Inside each of a stacker's two lifting rams, a rod pushes the moving mast up by 1,400 mm with a force of up to 22.6 kN at 180 bar. It runs through a 40.1 mm guide bore with a rod seal and a wiper for 40 mm, whose free lips measure 38.6 and 39 mm inside, its lower end stands in a 40.1 mm socket 15 mm deep with a 13.5 mm hole behind it, and its upper end bears under a 40 mm plate that also has a 13.5 mm hole, 1,720 mm above the socket's floor. At the top of the stroke the lower joint must hold the full 22.6 kN in tension; the rod works in warehouse dust, the seals are slipped on from above, and 120 are used a year.

Seals last only on a hard, smooth, rust-free surface. Rod sold ready ground and hard-chromed has one, so the plunger is simply cut from it and only its ends are worked.

Diameter 40 mm and length 1,720 mm follow from the seals and the two seats. The length makes buckling the main check: with both ends free to turn, the limit is π² × 210,000 × 125,700 / 1,720² = 88 kN, nearly four times the load.

Each end has an M12 thread, 26 mm deep, tapped in the soft core. At the top stop the lower screw carries 22.6 kN, or 268 MPa on its 84 mm², so it should be at least grade 8.8. The upper end tapers by 1.5 mm on the radius over 5 mm to lead the seals on, and the taper's edges are rounded to 1 mm. That brings the end down to 37 mm, 1.6 mm less than the rod seal's free lip. A taper of only 0.5 mm would leave it 39 mm wide, 0.4 mm more than the lip, which would then land on the end's edge and could be cut.

The part in CadQuery (millimetres):

```python
"""Plunger. Cut from rod that is sold ground and hard-chromed."""

import math

import cadquery as cq

PITCH = {3: 0.5, 4: 0.7, 5: 0.8, 6: 1, 8: 1.25, 10: 1.5, 12: 1.75, 16: 2}
CLEARANCE = 35
FLOOR_T = 10
FLOOR_TOP = CLEARANCE + FLOOR_T
INNER_TOP = 1940
HEAD_T = 40
HEAD_Z = INNER_TOP - HEAD_T
PLUNGER_D = 40
RAM_BASE = 70
RAM_SPIGOT = 10
GUIDE_H, GUIDE_SOCKET = 70, 15
GUIDE_Z = RAM_BASE + RAM_SPIGOT
PLUNGER_Z = GUIDE_Z + GUIDE_H - GUIDE_SOCKET
PLUNGER_L = HEAD_Z - FLOOR_TOP - PLUNGER_Z


def tap(body, face, d, depth):
    """Blind tapped holes: the thread at its major diameter, and the tap drill's run-on."""
    body = body.faces(face).workplane(origin=(0, 0, 0)).hole(d, depth)
    return body.faces(face).workplane(origin=(0, 0, 0)).hole(
        round(d - PITCH[d] + 0.01, 1), depth + 3 * PITCH[d]
    )


PLUNGER_TIP = [(PLUNGER_D / 2, PLUNGER_L - 5, 1), (PLUNGER_D / 2 - 1.5, PLUNGER_L, 1)]  # leads the seals on: its end is narrower than their free lips, and its edges are rounded

(x1, z1, r1), (x2, z2, r2) = PLUNGER_TIP
slope = math.atan2(x1 - x2, z2 - z1)
dx, dz = -math.sin(slope), math.cos(slope)
t1 = r1 * math.tan(slope / 2)  # from each corner to the ends of its rounding
t2 = r2 * math.tan((math.pi / 2 - slope) / 2)

plunger = (
    cq.Workplane("XZ")
    .moveTo(0, 0)
    .lineTo(x1, 0)
    .lineTo(x1, z1 - t1)
    .tangentArcPoint((x1 + t1 * dx, z1 + t1 * dz), relative=False)
    .lineTo(x2 - t2 * dx, z2 - t2 * dz)
    .tangentArcPoint((x2 - t2, z2), relative=False)
    .lineTo(0, PLUNGER_L)
    .close()
    .revolve(360, (0, 0, 0), (0, 1, 0))
)
plunger = tap(plunger, ">Z", 12, 26)
plunger = tap(plunger, "<Z", 12, 26)

result = plunger
```
